The rear closure of an underwater lamp is pushed straight into the housing, and this piece keeps it there when someone pulls on the cable or warm air inside presses outward; 40 are needed a year, for fresh and salt water. From the housing's end face, the closure's flange stands 5 mm out and is 37.6 mm across, and the housing has an M40 x 1.5 thread and its relief over 14 mm, up to a shoulder 44 mm across. The closure carries a socket whose plug has a sleeve 19 mm across, turned by hand, and at depth the water itself presses the closure home.

Since the closure seals by itself, this piece only has to hold. It is a threaded ring with an inward lip, turned from 6061 bar and anodised.

The lip must bear on the flange before the skirt meets the shoulder. From the lip's inner face to the shoulder there are 5 + 14 = 19 mm, so the skirt is 18.4 mm long and leaves a gap of 0.6 mm.

The lip is 4 mm thick with a mouth of 29 mm. That overlaps the flange by 4.3 mm all round and leaves 5 mm round the plug's sleeve. Outside, the ring is 44 mm across, flush with the housing, and its rear edge has a 2 mm chamfer, so lines slide over it.

A relief 3 mm wide behind the lip lets the threading tool run out.

CAD program (FreeCAD, mm):

```python
"""Lamp cap. A threaded ring; its lip, at z = 0, holds the bulkhead in."""

import FreeCAD as App
import Part
from FreeCAD import Vector

RELIEF = 3
RELIEF_OVER = 0.6
LAMP_D = 44
LAMP_THREAD = 40
LAMP_NOSE = 14
BULKHEAD_T = 5
TAIL_LIP = 4
TAIL_MOUTH = 29
TAIL_GAP = 0.6


def half_section(*points):
    """The face that is revolved about z, through points (radius, z)."""
    corners = [Vector(r, 0, z) for r, z in points]
    return Part.Face(Part.makePolygon(corners + corners[:1]))


def seal_grooves(body, starts, root_d, width, outside_d):
    for z in starts:
        section = half_section((root_d / 2, z), (outside_d / 2, z), (outside_d / 2, z + width), (root_d / 2, z + width))
        body = body.cut(section.revolve(Vector(0, 0, 0), Vector(0, 0, 1), 360))
    return body.removeSplitter()


TAIL_SKIRT = BULKHEAD_T + LAMP_NOSE - TAIL_GAP

outside, thread, mouth = LAMP_D / 2, LAMP_THREAD / 2, TAIL_MOUTH / 2
section = half_section((mouth, -TAIL_LIP), (outside - 2, -TAIL_LIP), (outside, 2 - TAIL_LIP), (outside, TAIL_SKIRT), (thread, TAIL_SKIRT), (thread, 0), (mouth, 0))
cap = section.revolve(Vector(0, 0, 0), Vector(0, 0, 1), 360)
cap = seal_grooves(cap, [0], LAMP_THREAD - 1, RELIEF, LAMP_THREAD + RELIEF_OVER)  # thread relief

result = cap
Part.show(result)
```
